On each passive hinge a 1 mm thick sensor board reads a magnet in the end of the pin, and this part holds the board square over it. The origin is the hinge axis on the fork's cheek. A bearing flange 18 mm across stands 1.1 mm proud there, and the magnet's face is 5.5 mm up. The board's underside should be 2 to 3 mm above the magnet. M2 threads in the cheek lie at (8, 8) and (-8, 8) mm, and M2 × 12 screws pass through the board as well. The board's lead, 3 mm thick, leaves toward -y, 2.1 mm above the board's upper face, and gets tugged as the chain moves. Three a year; nothing magnetic may be used.

A ring 8 mm high puts the board 2.5 mm above the magnet. With the 1 mm board, M2 × 12 screws still reach 3 mm into the cheek. The 18.3 mm bore fits over the bearing's flange and centres the ring on the hinge, while the 2.4 mm screw holes leave it free to settle there.

Nylon doesn't disturb the magnet's field. Powder printing makes three pieces without tooling, and forms the lead's grip in one with the ring. That grip is a post 8 mm wide at y = -15 to -19, on a 4 mm thick foot. Its notch is 2.6 mm wide for the 3 mm lead, which is pressed in, so that a tug reaches the post before the plug.

The part in OpenSCAD (millimetres):

```openscad
// Encoder housing. Its bore centres it on the bearing's flange.

$fn = 96;
eps = 0.01;

BEARING_FLANGE_D = 18;
ENCODER_R = 12.5;
ENCODER_H = 8;
ENCODER_BOARD_T = 1;
ENCODER_GRIP_Y = 19;
ENCODER_SCREWS = [[8, 8], [-8, 8]];
ENCODER_EAR_R = 3;
PLUG_W = 4.25;
CHAIN_LEAD = 3;
LEAD_GRIP = CHAIN_LEAD - 0.4;  // a notch that a lead is pressed into, for strain relief

lead = ENCODER_H + ENCODER_BOARD_T + PLUG_W / 2;

// The round body runs into both ears and is cut flat, level with their tops.
module encoder_outline() {
    top = ENCODER_SCREWS[0][1] + ENCODER_EAR_R;
    hull() {
        intersection() {
            circle(ENCODER_R);
            translate([-ENCODER_R, -ENCODER_R])
                square([2 * ENCODER_R, ENCODER_R + top]);
        }
        for (screw = ENCODER_SCREWS)
            translate(screw) circle(ENCODER_EAR_R);
    }
}

module body() {
    linear_extrude(ENCODER_H)
        difference() {
            encoder_outline();
            circle((BEARING_FLANGE_D + 0.3) / 2);
            for (screw = ENCODER_SCREWS)
                translate(screw) circle(2.4 / 2);
        }
}

module lead_grip() {
    translate([0, -ENCODER_GRIP_Y, 0])
        difference() {
            union() {
                translate([-4, 0, 0])
                    cube([8, ENCODER_GRIP_Y - ENCODER_R + 2, 4]);
                translate([-4, 0, 0])
                    cube([8, 4, lead + CHAIN_LEAD]);
            }
            translate([-LEAD_GRIP / 2, -eps, lead - CHAIN_LEAD / 2])
                cube([LEAD_GRIP, 4 + 2 * eps, 1.5 * CHAIN_LEAD + eps]);
        }
}

union() {
    body();
    lead_grip();
}
```
